The electronics deck of a racing quadcopter lies directly on four arms, clamps them from above and runs back to the tail. From the middle of the board stack, with the tail toward +y, it meets M3 arm bolts from below at (±22.3, ±20.0) mm, which must find their thread here, M3 posts passing up through it at (±15.25, ±15.25), and M3 standoffs at (±15.25, 30) and (±16, 76.5); it also takes a small board stack on a 20 mm square, whose M3 countersunk screws enter from below, and a video transmitter with M2 holes on 20 or 25.5 mm squares centred at y = 52.5, its aerial leaving at the tail. Each arm shears against the deck with 320 N at full thrust and 1.6 kN in a hard landing, bare boards sit just above it, and 2,000 are made a year.

With bare boards just above, I want a deck that does not conduct: 2.5 mm glass-epoxy laminate, routed to shape.

The arm bolts need thread, and the sheet is too thin to tap. Each gets a 4.2 mm hole for a press nut with its flange on top, where the bolt pulls it tighter. The posts pass through 3.1 mm holes, close enough to act as pins, with a small lead-in below so the deck drops over them.

The arms lie hard against the underside, so the small stack's screw heads must sit flush. Their countersinks are 6.7 mm wide and fit within the 2.5 mm. All countersinks are on that face, so the plate is cut underside up.

A notch in the tail lets the aerial out, and four slots take cable ties. Windows save weight.

At full thrust the post bears on its hole at 160 / (3 × 2.5) = 21 MPa, and the nut's 1.5 mm shank on its own at 160 / (4.2 × 1.5) = 25 MPa. The landing gives five times as much, 107 and 127 MPa, which I expect to be too much for phenolic, though that would not conduct either. Glass-epoxy withstands about 240 MPa in compression along the sheet, 1.9 times the higher figure. It makes the deck some 5 g heavier than phenolic would, at 19 g, and its routing takes carbide cutters and dust extraction. The landing is still to be tested.

The part in CadQuery (millimetres):

```python
"""Upper plate, of glass-epoxy laminate."""

import math
import cadquery as cq

DECK_T = 2.5  # lower and upper plate
M3_CLEAR, M2_CLEAR = 3.2, 2.2
M3_CLOSE = 3.1  # the posts also pin the arms
LEAD_IN = 0.3
SUNK_D = 6.72  # ISO 10642
NUT_HOLE_D = 4.2
OUTER_BOLT_OUT = 8.5  # from the stack screw
REAR_POSTS = [(15.25, 30.0), (16.0, 76.5)]
WHEELBASE = 315.0
MOTOR_Y = 91.5  # 7 inch propellers (177.8) pass each other by 5 mm
MOTOR_X = math.sqrt((WHEELBASE / 2) ** 2 - MOTOR_Y**2)
STACK_SQUARE, MINI_SQUARE = 30.5, 20.0  # M3 flight controller patterns; the small one takes the ISO 10642 screws and nuts of its stack
VIDEO_SQUARES, VIDEO_Y = (20.0, 25.5), 52.5  # M2 video transmitter patterns
STACK_SCREW = (STACK_SQUARE / 2, STACK_SQUARE / 2)
ARM_RUN = cq.Vector(MOTOR_X, MOTOR_Y) - cq.Vector(*STACK_SCREW)
STACK_SCREW_X = -ARM_RUN.Length
OUTER_BOLT_X = STACK_SCREW_X + OUTER_BOLT_OUT
UPPER_OUTLINE = [(0, -16.5, 12), (28.5, -31, 7.3), (31, -18.5, 7.3), (20.7, -1, 21), (32.5, 21, 7.5), (18, 32.5, 15), (17.7, 63.5, 4),
                 (19.9, 67, 4), (19.9, 81.5, 3), (13, 80.8, 10), (3.6, 82.6, 2), (2.6, 77, 2)]
UPPER_WINDOWS = [[(0, 23, 2), (5.6, 28.5, 1.5), (3, 33, 2)], [(0, 45.5, 1.2), (8.2, 68, 1.5), (0, 73.3, 2)]]
UPPER_SIDE_WINDOW = [(4, 41, 1.1), (11.8, 51, 2), (11.8, 62, 1.1), (5.8, 51.5, 2)]
TIE_SLOT_L, TIE_SLOT_W = 3.6, 1.5  # for cable ties
UPPER_TIE_SLOTS = [(21, -6.5, -50), (6.8, 78, 0)]  # x, y, angle


def other_side(corners):
    return [(-x, *rest) for x, *rest in reversed(corners)]


def whole(half):
    """A symmetric outline from its +x half."""
    return [*half, *(c for c in other_side(half) if c[0])]


def both_sides(points):
    return [(side * x, y) for x, y in points for side in (1, -1)]


def four(x, y):
    return [(x, y), (-x, y), (-x, -y), (x, -y)]


def square(size, y=0.0):
    return [(px, py + y) for px, py in four(size / 2, size / 2)]


def both_slots(slots):
    return [(side * x, y, side * angle) for x, y, angle in slots for side in (1, -1)]


def on_arms(x):
    """Where a point of the arm's axis lies in the frame, on each of the four arms."""
    place = cq.Vector(MOTOR_X, MOTOR_Y) + ARM_RUN.normalized() * x
    return four(place.x, place.y)


def shape(corners):
    """The face inside a list of corners: each is rounded by its radius, and square where that is 0."""
    points = [(x, y) for x, y, _ in corners]
    sketch = cq.Sketch().polygon([*points, points[0]])
    for x, y, radius in corners:
        if radius:
            sketch = sketch.reset().vertices(cq.selectors.NearestToPointSelector((x, y, 0))).fillet(radius)
    return sketch.reset()


OUTER_BOLTS, STACK_SCREWS = map(on_arms, (OUTER_BOLT_X, STACK_SCREW_X))
UPPER_CUTOUTS = [*map(whole, UPPER_WINDOWS), UPPER_SIDE_WINDOW, other_side(UPPER_SIDE_WINDOW)]
VIDEO_HOLES = [point for size in VIDEO_SQUARES for point in square(size, VIDEO_Y)]

TOP = cq.Workplane("XY", origin=(0, 0, DECK_T))
UNDERSIDE = cq.Workplane(cq.Plane((0, 0, 0), (1, 0, 0), (0, 0, -1)))

plate = cq.Workplane("XY").placeSketch(shape(whole(UPPER_OUTLINE))).extrude(DECK_T)
for window in UPPER_CUTOUTS:
    plate = plate.cut(cq.Workplane("XY").placeSketch(shape(window)).extrude(DECK_T))
for x, y, angle in both_slots(UPPER_TIE_SLOTS):
    plate = plate.cut(cq.Workplane("XY").center(x, y).slot2D(TIE_SLOT_L, TIE_SLOT_W, angle).extrude(DECK_T))

plate = (
    plate.copyWorkplane(TOP)
    .pushPoints(OUTER_BOLTS)
    .hole(NUT_HOLE_D)
    .copyWorkplane(UNDERSIDE)
    .pushPoints(STACK_SCREWS)
    .cskHole(M3_CLOSE, M3_CLOSE + 2 * LEAD_IN, 90)
    .copyWorkplane(TOP)
    .pushPoints(both_sides(REAR_POSTS))
    .hole(M3_CLEAR)
    .copyWorkplane(TOP)
    .pushPoints(VIDEO_HOLES)
    .hole(M2_CLEAR)
    .copyWorkplane(UNDERSIDE)
    .pushPoints(square(MINI_SQUARE))  # the heads of a small stack's screws lie flush above the arms
    .cskHole(M3_CLEAR, SUNK_D, 90)
)

result = plate
```
